Two ball bearings carry a short shaft that tilts a vacuum tool. When the shaft's nut is tightened, something must keep the two inner rings apart.

- Shaft: 40 mm.
- Inner rings: 40 mm bore, about 49 mm outside.
- The outer rings sit on shoulders 81 mm apart in the hub, whose bore between them is 60 mm.
- Clamping force: up to 20 kN.
- The part turns with the shaft and must not touch anything that stands still.
- It slides on by hand at assembly; 60 a year.

The length is the size that counts. At 81 mm it equals the distance between the hub's shoulders, so the nut clamps the inner rings without pushing the balls sideways. Both ends are faced for that reason.

I turn it from S235 tube and zinc plate it. The bore is 40.2 mm, so it slides over the shaft. The outside is 48 mm, which covers most of the inner ring's face, stays inside its edge and leaves 6 mm to the hub. Inside the chamfers the end faces keep 400 mm², and 20 kN on that is 50 MPa, so nothing stronger is needed. Chamfers of 0.5 mm at all four edges keep burrs off the rings.

CAD program (CadQuery, mm):

```python
"""Tilt spacer."""

import cadquery as cq

TILT_BEARING_BORE = 40
TILT_BEARING_WIDTH = 15
LEAD = 0.5
TILT_HUB_X = (-45, 66)
TILT_SHOULDER = 48

TILT_SPACER_L = TILT_HUB_X[1] - TILT_HUB_X[0] - 2 * TILT_BEARING_WIDTH
bore = TILT_BEARING_BORE + 0.2
od = TILT_SHOULDER
length = TILT_SPACER_L
lead = LEAD

result = (
    cq.Workplane("XY")
    .circle(od / 2)
    .circle(bore / 2)
    .extrude(length)
    .edges("%CIRCLE")
    .chamfer(lead)
)
```
